- Lifting point at each corner of a generator room's removable roof, which weighs about 350 kg.
- The roof is lifted by vertical slings from a frame. Reckon with two of the four points carrying everything: 1.7 kN each.
- It stands on the outside of the roof's end web, 2.5 mm aluminium. Datum: that web's face and the top of the wall's rail.
- At this place the web begins 10 mm up, because a rib 9 mm high runs along the rail beneath; its upper edge is at 149 mm.
- The wall's outer face is 40 mm out from the web; nothing may stand past it.
- Outdoors, painted surroundings; 240 a year.

Four small plates do this job. Each is laser-cut from 5 mm 5052 aluminium, so it can be welded to the web and painted with the roof. It stands edge-on to the web and needs no bend.

The plate is 38 mm deep, 2 mm inside the wall's face. It runs from 10 to 147 mm, over the rib and just short of the web's upper edge, and so has 137 mm of weld.

The 18 mm eye sits in the middle of the depth, 110 mm up. Beside it 20 mm of width remains, or 100 mm², so 1.7 kN gives 17 MPa. Above it there are 28 mm of metal. The outer top corner is rounded by 15 mm. A slanting sling would bend the thin plate sideways, so the lifting frame is needed every time.

CAD program (CadQuery, mm):

```python
"""Roof lug."""

import cadquery as cq

RAIL_T, EAVE = 5, 40
FASCIA_H = 157

lug = (
    cq.Workplane("YZ")
    .polyline([(0, 10), (2 - EAVE, 10), (2 - EAVE, FASCIA_H - 10), (0, FASCIA_H - 10)])
    .close()
    .moveTo(1 - EAVE / 2, 110)
    .circle(18 / 2)
    .extrude(RAIL_T / 2, both=True)
    .edges("|X and <Y and >Z")
    .fillet(15)
)

result = lug
```
